A servo motor at the rear of a robot's forearm drives the wrist's roll through this pinion. All positions are in mm from the shoulder on the motor's shaft.

- Motor shaft: Ø24, ending at 34, with an 8 × 7 × 28 key centred at 17 and an M6 thread in its end. A 32 × 3 washer goes under the screw.
- Driven gear: module 2, 64 teeth, 20°, teeth from 66 to 80, centres 96 apart; reduction 2:1.
- A second gear, Ø132, also with 64 teeth of module 2 and 20°, turns on the driven gear's axis from 47 to 61 and must not be touched in running. The motor goes in and out past it with the pinion on.
- Room: Ø72 near the motor, Ø76 at the teeth, closed at 85.
- Torque at the joint's peak: 26 Nm, reversing, at 3,410 rpm; grease lubricated.
- The pinion must come off the motor for service.
- 300 pieces yearly.

The teeth have to work more than 30 mm beyond the end of the motor's shaft, past a gear that leaves only 30 mm of radius. So the pinion is a long sleeve: a Ø44 neck, which clears that gear by 8 mm, and a Ø68 toothed head with 32 teeth. The head overlaps that gear by 34 - 30 = 4 mm, so on its way in and out it slides through the gear's tooth gaps, with the teeth of both gears turned in line. Its module and the centres must therefore suit both gears.

The overhang costs little. The tooth load is 26 / 0.032 = 0.8 kN, and the neck, bored to 34 mm inside, is stressed by less than 10 MPa.

The head is 16 mm wide and covers the driven gear by 1 mm at each end. A keyed 24 mm bore takes the shaft. It ends at 36 mm, 2 mm past the shaft, so the washer clamps the pinion and not the shaft's end. The 34 mm bore beyond lets washer and screw in from the front.

Turned, broached and hobbed in 16MnCr5, then case hardened and ground, it stands the reversing load on its teeth.

The part in CadQuery (millimetres):

```python
"""J4 pinion, along z. The shoulder on the motor's shaft is at z = -194, and +z points away from the motor."""

import math
import cadquery as cq

LEAD_IN = 0.6
BACKLASH = 0.1
BACK = -194
BORE, COUNTERBORE, COUNTERBORE_Z = 24, 34, -158
HUB = 44
KEY_WIDE, KEY_DEEP = 8, 3.3

module, teeth, start, end = 2, 32, -129, -113


def polar(r, angle):
    return r * math.cos(math.radians(angle)), r * math.sin(math.radians(angle))


def flank(module, teeth, backlash=BACKLASH, addendum=1):
    """One flank of a 20 degree involute tooth from root to tip, as (radius, angle from the tooth's middle)."""
    pitch, pressure = module * teeth / 2, math.radians(20)
    base, root, tip = pitch * math.cos(pressure), pitch - 1.25 * module, pitch + addendum * module
    at_base = (math.pi * module / 2 - backlash) / (2 * pitch) + math.tan(pressure) - pressure
    points = [(root, math.degrees(at_base))]
    for r in (base, (base + tip) / 2, tip):
        roll = math.acos(min(base / r, 1))
        points.append((r, math.degrees(at_base - math.tan(roll) + roll)))
    return points


# The turned blank, with a lead-in on every outer corner
hub, tip = HUB / 2, module * (teeth + 2) / 2
bore, counterbore = BORE / 2, COUNTERBORE / 2
blank = (
    cq.Workplane("XZ")
    .polyline([
        (hub - LEAD_IN, BACK), (hub, BACK + LEAD_IN),
        (hub, start),
        (tip - LEAD_IN, start), (tip, start + LEAD_IN),
        (tip, end - LEAD_IN), (tip - LEAD_IN, end),
        (counterbore + LEAD_IN, end), (counterbore, end - LEAD_IN),
        (counterbore, COUNTERBORE_Z),
        (bore + LEAD_IN, COUNTERBORE_Z), (bore, COUNTERBORE_Z - LEAD_IN),
        (bore, BACK + LEAD_IN), (bore + LEAD_IN, BACK),
    ])
    .close()
    .revolve(360, (0, 0, 0), (0, 1, 0))
)

# The tooth gaps: a ring around the gear's outline
(root_r, root_a), (base_r, base_a), (mid_r, mid_a), (tip_r, tip_a) = flank(module, teeth)
gaps = (
    cq.Workplane("XY", origin=(0, 0, start))
    .circle(module * teeth)
    .moveTo(*polar(root_r, -root_a))
)
for k in range(teeth):
    middle = 360 * k / teeth
    gaps = (
        gaps.lineTo(*polar(base_r, middle - base_a))
        .threePointArc(polar(mid_r, middle - mid_a), polar(tip_r, middle - tip_a))
        .lineTo(*polar(tip_r, middle + tip_a))
        .threePointArc(polar(mid_r, middle + mid_a), polar(base_r, middle + base_a))
        .lineTo(*polar(root_r, middle + root_a))
        .lineTo(*polar(root_r, 360 * (k + 1) / teeth - root_a))
    )
gaps = gaps.close().extrude(end - start)

keyway = cq.Workplane("XY", origin=(0, 0, BACK)).box(
    bore + KEY_DEEP, KEY_WIDE, end - BACK, centered=(False, True, False)
)

result = blank.cut(gaps).cut(keyway)
```
